- Hand-turned ring that sets the focus of a laser cutting head, and is then locked.
- It turns on a fixed aluminium socket. Datum: the socket's shoulder, 54 mm across. Above it a 44 mm neck rises 10 mm, with a groove 40 mm in diameter from 3 to 7.2 mm.
- It moves a keyed slide with an M32 × 1 outside thread by 2.5 mm either way. The slide's 46 mm flange, which carries an index mark, comes down to 20.5 mm above the datum.
- The focus moves 1.56 mm for each millimetre of the slide. Operators want marks of 0.1 mm of focus.
- The ring must not lift or creep. Only hand force acts.
- Dust; gloved hands. 200 a year.

One turn moves the slide 1 mm and the focus 1.56 mm, so 16 marks make steps of 1.56/16 = 0.098 mm. They are engraved on the upper face from 23.5 mm radius outward, just outside the slide's flange, where the index mark can be read against them.

Two M4 grub screws do two jobs. Their ends run in the socket's 4.2 mm groove, which keeps the ring from coming off, and when tightened on the groove's floor they lock it. Until then the ring, whose inner step rests on the neck's end, can still lift by (4.2 - 4)/2 = 0.1 mm. That is 0.16 mm of focus, more than one mark, so the ring must be held down on the neck while the screws are tightened. No separate retaining ring is needed.

The lower bore is 44.1 mm and turns on the neck; the upper one has the M32 × 1 thread, 10 mm long. The ring is 19.8 mm high and starts 0.2 mm above the shoulder, so the slide's flange clears it by 0.5 mm at its lowest. The outside is 54 mm, flush with the socket. It is turned from 6061-T6.

The part in CadQuery (millimetres):

```python
"""Focus ring. The datum, the socket's shoulder, lies at z = 16, and z points up to the slide's flange."""

import cadquery as cq

FOCUS_THREAD = 32
FOCUS_TICKS = 16
SOCKET_END = 26
SOCKET_NECK = 44
RING_GROOVE = (40, 19, 23.2)

START, END = 16.2, 36
EDGE = 0.3
outside = 54 / 2
neck = (SOCKET_NECK + 0.1) / 2
thread = FOCUS_THREAD / 2

# The section, with its edges broken
FOCUS_RING = (
    cq.Workplane("XZ")
    .polyline([
        (outside - EDGE, START),
        (outside, START + EDGE),
        (outside, END - EDGE),
        (outside - EDGE, END),
        (thread + EDGE, END),
        (thread, END - EDGE),
        (thread, SOCKET_END + EDGE),
        (thread + EDGE, SOCKET_END),
        (neck, SOCKET_END),
        (neck, START + EDGE),
        (neck + EDGE, START),
    ])
    .close()
    .revolve(360, (0, 0, 0), (0, 1, 0))
)

# M4 lock screws: they run in the socket's groove, and clamp on its floor
RING_LOCKS = (
    cq.Workplane("XZ", origin=(0, 0, sum(RING_GROOVE[1:]) / 2))
    .circle(4 / 2)
    .extrude(outside + 1, both=True)
)

TICKS = (
    cq.Workplane("XY", origin=(0, 0, END))
    .polarArray((23.5 + 28) / 2, 0, 360, FOCUS_TICKS)
    .slot2D(28 - 23.5, 1)
    .extrude(-0.3)
)

result = FOCUS_RING.cut(RING_LOCKS).cut(TICKS)
```
